A welded carton-folding frame stands on a workshop floor, and this part holds up one corner of it. The frame's lower tube is 40 mm wide with its underside 130 mm above the floor, and a plastic foot, ordered to suit, adds 4 mm at the bottom. It carries up to 400 N when the frame rocks on an uneven floor, and may be kicked sideways with 150 N; boots and pallet trucks pass close by, so nothing should stick out beyond the tube, and 120 are needed a year.

The height left between foot and frame is 130 - 4 = 126, and the leg is a plain length of 40 × 40 × 2 square tube. It is as wide as the tube above, so it stays within its outline and can be welded all round.

Strength is no issue. The section has about 300 mm², so 400 N gives 1.3 MPa. A kick of 150 N at the floor gives 150 × 130 = 19.5 N m, or about 5 MPa. A smaller tube would carry this too, but it would be one more size to stock and would need its own foot plug.

S235 welds without preparation. The ends are sawn square, with no holes or threads, and the leg is powder-coated together with the finished frame. The open lower end takes the plastic foot, which also closes the tube.

There is no height adjustment; an uneven floor has to be packed under the foot.

The part in FreeCAD (millimetres):

```python
"""Leg."""

import FreeCAD as App
import Part
from FreeCAD import Vector

TUBE, TUBE_WALL, TUBE_R, PLUG_T = 40, 2, 3, 4
FIXTURE_TOP = 170


def rounded_bar(side, radius, length):
    """A square bar, centred on Z and standing on XY, with rounded upright edges."""
    bar = Part.makeBox(side, side, length, Vector(-side / 2, -side / 2, 0))
    upright = [e for e in bar.Edges if e.BoundBox.ZLength > length / 2]
    return bar.makeFillet(radius, upright)


LEG_L = FIXTURE_TOP - TUBE - PLUG_T
length = LEG_L

outer = rounded_bar(TUBE, TUBE_R, length)
inner = rounded_bar(TUBE - 2 * TUBE_WALL, TUBE_R - TUBE_WALL, length)

result = outer.cut(inner)
Part.show(result)
```
